Design the plate between a robot's shoulder reducer and the motors that drive it. It is also the lid of their gear case. Datum: the shoulder axis, with z outward from the robot's middle plane.

- Reducer: face at z = 770, a 560 mm pilot ring 10 high, and forty M30 threads in four groups between 395 and 550 mm radius. Its 140 mm input shaft bears the gear wheel, 344 mm over the teeth, and ends at z = 858.
- Motors: two 180 mm square and one 270 mm square, all with 114.3 mm pilots, 210 mm from the axis. Their pinions, 92 mm over the teeth, start 44 mm under the motor face. Pinion, washer and screw end at 122 mm. A prop under the large motor is held to the disc by two M12, 32 mm either side of the middle and 510 below the axis.
- An upright wall holds the disc from behind, on a face at z = 840, over the lower half between 603 and 738 mm radius. Round the disc's rim it has a recess of 743 mm radius.
- Torque 400 kN m at peak.
- To set the axis's zero, a 10 mm gauge pin goes through the disc, 622 mm above the axis, into the reducer's case.
- The gears run in oil, which needs a breather.
- It must be possible to sling it from a crane.
- Six a year.

The motor shafts settle the depth. Pinion, washer and screw end 122 mm under the motor face, so the hub is 130 thick and puts that face at z = 900. Of this, 40 mm is wall under the motors and 90 is gear chamber. Over the input shaft the roof is recessed by 9 mm, which leaves 31. The large motor stands on a corner, clear of the small ones, and its upper M16 hole, drilled 32 mm deep, breaks through there. Oil would get out along a dry screw, so all four of this motor's screws go in with thread lock, on threads free of oil. It is renewed whenever the motor has been off. The chamber is cast about 268 mm in radius, and the pinions reach 256.

Cast steel from a sand mould gives chamber, hub and rim in one piece. It is milled from both sides.

Forty M30 pass through the full hub. At about 430 kN each, a friction of 0.1 and a mean radius of 0.495 m, they grip 850 kN m, twice the peak. Their heads are sunk 32 mm. Four pockets between the bolt groups hold more oil, and the breather's thread opens into one of them.

The back of the rim takes thirty M24 and two dowels from the wall. Two ears above the axis have 50 mm holes for shackles. No sling may run through them bare, as their edges would cut it. A fourth motor seat is bored and gets a cover.

The model, in FreeCAD:

```python
"""Shoulder disc."""

import math
import FreeCAD as App
import Part
from FreeCAD import Vector

DRAFT, LEAD_IN, DRILL_POINT = 1.5, 1, 140
EDGE_BREAK, ROUGH_BREAK = 0.5, 1  # cut edges that a hand meets are broken: between two cut faces, and beside a cast or plasma-cut one
STOCK = 10  # left in the bores and on the seats of a large steel casting, for its scatter
PITCH = {3: 0.5, 6: 1, 8: 1.25, 10: 1.5, 12: 1.75, 16: 2, 20: 2.5, 24: 3, 30: 3.5}
CLEARANCE = {3: 3.4, 6: 6.6, 8: 9, 10: 11, 12: 13.5, 16: 17.5, 20: 22, 24: 26, 30: 33}
COUNTERBORE = {8: 15, 10: 18, 12: 20, 16: 26, 20: 33, 24: 40, 30: 48}
DOWEL_D, DOWEL_L = 20, 60
GAUGE_D = 10  # each axis has two reamed holes that a gauge pins in line, to set its zero by
PORT_THREAD = 1.5
MODULE = 4
PINION_Z = 21
WHEEL_Z = 84
MOTOR_R = MODULE * (PINION_Z + WHEEL_Z) / 2
PILOT_D = 114.3
HUB_T, HUB_WALL, CHAMBER_R, PILOT_H = 130, 40, 280, 10  # motor face to reducer face, wall under the motors, gear chamber
ROOF_RECESS, ROOF_MARGIN = 9, 20  # over the input shaft, whose end so stays 10 clear of the raw casting
MOTOR_PCD = 200
BIG_PCD = 300
CARRIER_ROWS = ((550, (-19, -9.5, 0, 9.5, 19)), (470, (-11.5, 0, 11.5)), (395, (-7.2, 7.2)))  # one bolt group: radius, angles
POCKET_AT, POCKET_R, POCKET_DEEP, PLUG_R = 440, 130, 80, 470
DISC_R, FIELD_R, DISC_HUB_R = 740, 610, 600
DISC_FACE = 900
RIM_FACE = 894
LAP_FACE = 840
CARRIER_FACE = DISC_FACE - HUB_T
EAR_TOP, EAR_R, EAR_FACE, EAR_HOLE = 545, 110, 875, (655, 440, 50)  # lifting ears of the disc
LAP_ROWS, LAP_STEP, LAP_BOLTS, LAP_DOWEL_R = (640, 705), 10, 16, 672  # two rows of M24 grip 550 kN m
PROP_SCREWS = ((-32, -510), (32, -510))
SHAFT_D = 140
SHOULDER_GAUGE_R = 622
UP, DOWN = 1, -1
SLOPE = math.tan(math.radians(DRAFT))


def polar(r, angle):
    return r * math.cos(math.radians(angle)), r * math.sin(math.radians(angle))


def ring(r, angles, z=0, centre=(0, 0)):
    return [Vector(centre[0] + polar(r, a)[0], centre[1] + polar(r, a)[1], z) for a in angles]


def evenly(count, first=0):
    return [first + 360 * k / count for k in range(count)]


def belt(circles, z, inset=0):
    """The outline at height z that runs anticlockwise round circles (x, y, r)."""
    count = len(circles)
    ways = []
    for k, (xa, ya, ra) in enumerate(circles):
        xb, yb, rb = circles[(k + 1) % count]
        way = math.atan2(yb - ya, xb - xa) - math.acos((ra - rb) / math.hypot(xb - xa, yb - ya))
        ways.append(math.degrees(way))
    edges = []
    for k, (x, y, r) in enumerate(circles):
        before, after = ways[k - 1], ways[k]
        after = before + (after - before) % 360
        edges.append(Part.makeCircle(r - inset, Vector(x, y, z), Vector(0, 0, 1), before, after))
        x_ahead, y_ahead, r_ahead = circles[(k + 1) % count]
        start = ring(r - inset, [after], z, (x, y))[0]
        end = ring(r_ahead - inset, [after], z, (x_ahead, y_ahead))[0]
        edges.append(Part.makeLine(start, end))
    return Part.Wire(edges)


def oblong(x0, x1, y0, y1, r):
    return [(x0 + r, y0 + r, r), (x1 - r, y0 + r, r), (x1 - r, y1 - r, r), (x0 + r, y1 - r, r)]


def revolved(profile):
    """A round body about z from its (radius, z) profile."""
    points = [Vector(r, 0, z) for r, z in profile]
    face = Part.Face(Part.makePolygon(points + points[:1]))
    return face.revolve(Vector(0, 0, 0), Vector(0, 0, 1), 360)


def drafted(circles, z0, z1, bevel=0):
    """A prism that narrows by the draft from z0 toward z1, where its edge is bevelled."""
    way = 1 if z1 > z0 else -1
    inset = SLOPE * (abs(z1 - z0) - bevel)
    wires = [belt(circles, z0), belt(circles, z1 - way * bevel, inset)]
    if bevel:
        wires.append(belt(circles, z1, inset + bevel))
    return Part.makeLoft(wires, True, True)


def drafted_disc(r, z0, z1, bevel=0):
    """A round prism, drafted and bevelled likewise."""
    way = 1 if z1 > z0 else -1
    r1 = r - SLOPE * (abs(z1 - z0) - bevel)
    profile = [(0, z0), (r, z0), (r1, z1 - way * bevel)]
    if bevel:
        profile.append((r1 - bevel, z1))
    return revolved(profile + [(0, z1)])


def tube(inside, outside, z0, z1):
    return revolved([(inside / 2, z0), (outside / 2, z0), (outside / 2, z1), (inside / 2, z1)])


def rim_chamfer(r, z, out):
    """What breaking the edge of a round cast boss takes away, where it is faced."""
    c = ROUGH_BREAK
    return revolved([(r - 2 * c, z + out * c), (r + c, z - out * 2 * c), (r + c, z + out * c)])


def cutters(profile, out, at):
    """What like holes take away: at their mouths, with out the way that points out of the metal."""
    solid = revolved([(r, out * z) for r, z in profile])
    return [solid.translated(p) for p in at]


def bore(d, out, at, depth, edge=LEAD_IN):
    r = d / 2
    return cutters([(0, 0), (r + edge, 0), (r, -edge), (r, -depth), (0, -depth)], out, at)


def pre_drilled(d, drill, out, at, depth, drill_depth, edge=0):
    """Holes of diameter d to depth, with the drill's own hole and point below."""
    point = drill / 2 / math.tan(math.radians(DRILL_POINT / 2))
    profile = [(0, 0), (d / 2 + edge, 0)]
    if edge:
        profile.append((d / 2, -edge))
    profile += [(d / 2, -depth), (drill / 2, -depth), (drill / 2, -drill_depth), (0, -drill_depth - point)]
    return cutters(profile, out, at)


def screw_holes(size, out, at, through, sink):
    r, seat, depth = CLEARANCE[size] / 2, COUNTERBORE[size] / 2, through + 1
    profile = [(0, 0), (seat + EDGE_BREAK, 0), (seat, -EDGE_BREAK), (seat, -sink), (r, -sink), (r, -depth), (0, -depth)]
    return cutters(profile, out, at)


def tapped(size, out, at, depth, pitch=0):
    pitch = pitch or PITCH[size]
    drill = round((size - pitch) * 4 + 0.01) / 4
    return pre_drilled(size, drill, out, at, depth, depth + 3 * pitch)


def reamed(d, out, at, depth, edge=0):
    return pre_drilled(d, d - 0.5, out, at, depth, depth + 3, edge)


def carrier_bolts(z):
    return [p for r, angles in CARRIER_ROWS for group in evenly(4) for p in ring(r, [group + a for a in angles], z)]


def motor_screws(big, z=0, centre=(0, 0), turn=0):
    return ring((BIG_PCD if big else MOTOR_PCD) / 2, evenly(4, 45 + turn), z, centre)


def motor_seats(z, angles):
    centres = ring(MOTOR_R, angles, z)
    screws = [p for c in centres for p in motor_screws(False, z, c)]
    return bore(PILOT_D, UP, centres, HUB_WALL + 1) + tapped(12, UP, screws, 23)


def gear_chamber(face, r, pockets):
    """The hollows under a motor face: the gear chamber with a recess over the input shaft, and oil pockets between the bolt groups."""
    z, roof = face - HUB_T - STOCK, face - HUB_WALL
    hollows = [
        drafted_disc(r - STOCK, z, roof, bevel=5),
        drafted_disc(SHAFT_D / 2 + ROOF_MARGIN, roof, roof + ROOF_RECESS, bevel=5),
    ]
    for a in pockets:
        circles = [(*polar(r - 30, a), 30), (*polar(POCKET_AT, a), POCKET_R)]
        hollows.append(drafted(circles, z, face - HUB_T + POCKET_DEEP, bevel=9))
    return hollows


SHOULDER_MOTORS = (0, 180)
BIG_MOTOR = 270
SPARE_SEAT = 90


def lap_bolts(z):
    """The outer row lacks its two lowest, where the wall has a pad for an end stop."""
    angles = [LAP_STEP * (k - (LAP_BOLTS - 1) / 2) for k in range(LAP_BOLTS)]
    return ring(LAP_ROWS[0], [270 + a for a in angles], z) + ring(LAP_ROWS[1], [270 + a for a in angles if abs(a) > LAP_STEP], z)


LAP_DOWELS = ring(LAP_DOWEL_R, (270 - 5 * LAP_STEP, 270 + 5 * LAP_STEP), LAP_FACE)
DISC_CARRIER_BOLTS = screw_holes(30, UP, carrier_bolts(DISC_FACE), HUB_T, 32)
DISC_PLUG = tapped(20, UP, ring(PLUG_R, [135], DISC_FACE), HUB_T - POCKET_DEEP + 3, PORT_THREAD)
DISC_HOLES = [
    *bore(2 * CHAMBER_R, DOWN, [Vector(0, 0, CARRIER_FACE)], PILOT_H + 4),
    *motor_seats(DISC_FACE, (*SHOULDER_MOTORS, SPARE_SEAT)),
    *bore(PILOT_D, UP, ring(MOTOR_R, [BIG_MOTOR], DISC_FACE), HUB_WALL + 1),
    *tapped(16, UP, motor_screws(True, DISC_FACE, polar(MOTOR_R, BIG_MOTOR), 45), 26),  # the upper one opens into the oil: thread lock on the screws seals it
    *tapped(12, UP, [Vector(x, y, DISC_FACE) for x, y in PROP_SCREWS], 27),
    *DISC_CARRIER_BOLTS,
    *DISC_PLUG,
    *tapped(24, DOWN, lap_bolts(LAP_FACE), 35),
    *reamed(DOWEL_D, DOWN, LAP_DOWELS, DOWEL_L / 2 + 1),
    *reamed(GAUGE_D, UP, ring(SHOULDER_GAUGE_R, [90], RIM_FACE), RIM_FACE - LAP_FACE + 1, ROUGH_BREAK),
    *bore(EAR_HOLE[2], UP, [Vector(s * EAR_HOLE[0], EAR_HOLE[1], EAR_FACE) for s in (1, -1)], EAR_FACE - LAP_FACE + STOCK + 1, ROUGH_BREAK),
]
DISC_PARTING = DISC_FACE - HUB_WALL + ROOF_RECESS + 1
DISC_EARS = oblong(3 - DISC_R, DISC_R - 3, 60, EAR_TOP, EAR_R)
FIELD_RIM = rim_chamfer(FIELD_R - SLOPE * (DISC_FACE - RIM_FACE), DISC_FACE, UP)
LAP_RIM = rim_chamfer(DISC_R - SLOPE * (DISC_PARTING - LAP_FACE), LAP_FACE, DOWN)


def shoulder_disc_casting():
    """About the shoulder axis."""
    back = LAP_FACE - STOCK
    plate = drafted_disc(DISC_R, DISC_PARTING, RIM_FACE, bevel=4)
    for body in (
        drafted_disc(DISC_R, DISC_PARTING, back),
        drafted_disc(FIELD_R, RIM_FACE, DISC_FACE),
        drafted_disc(DISC_HUB_R, back, CARRIER_FACE),
    ):
        plate = plate.fuse(body)
    ears = drafted(DISC_EARS, DISC_PARTING, EAR_FACE, bevel=4).fuse(drafted(DISC_EARS, DISC_PARTING, back))
    plate = plate.removeSplitter().fuse(ears.removeSplitter()).removeSplitter()
    return plate.cut(gear_chamber(DISC_FACE, CHAMBER_R, evenly(4, 45))).removeSplitter()


LAP_IN = DISC_HUB_R + 3
LAP_OUT = DISC_R + 50

plate = shoulder_disc_casting()
plate = plate.cut(tube(2 * LAP_IN - 4, 2 * LAP_OUT, CARRIER_FACE, LAP_FACE)).removeSplitter()
ear_block = Part.Face(belt(DISC_EARS, CARRIER_FACE)).extrude(Vector(0, 0, DISC_FACE - CARRIER_FACE))
plate = plate.cut(FIELD_RIM).cut(LAP_RIM.cut(ear_block)).removeSplitter()
plate = plate.cut(DISC_HOLES).removeSplitter()

result = plate
Part.show(result)
```
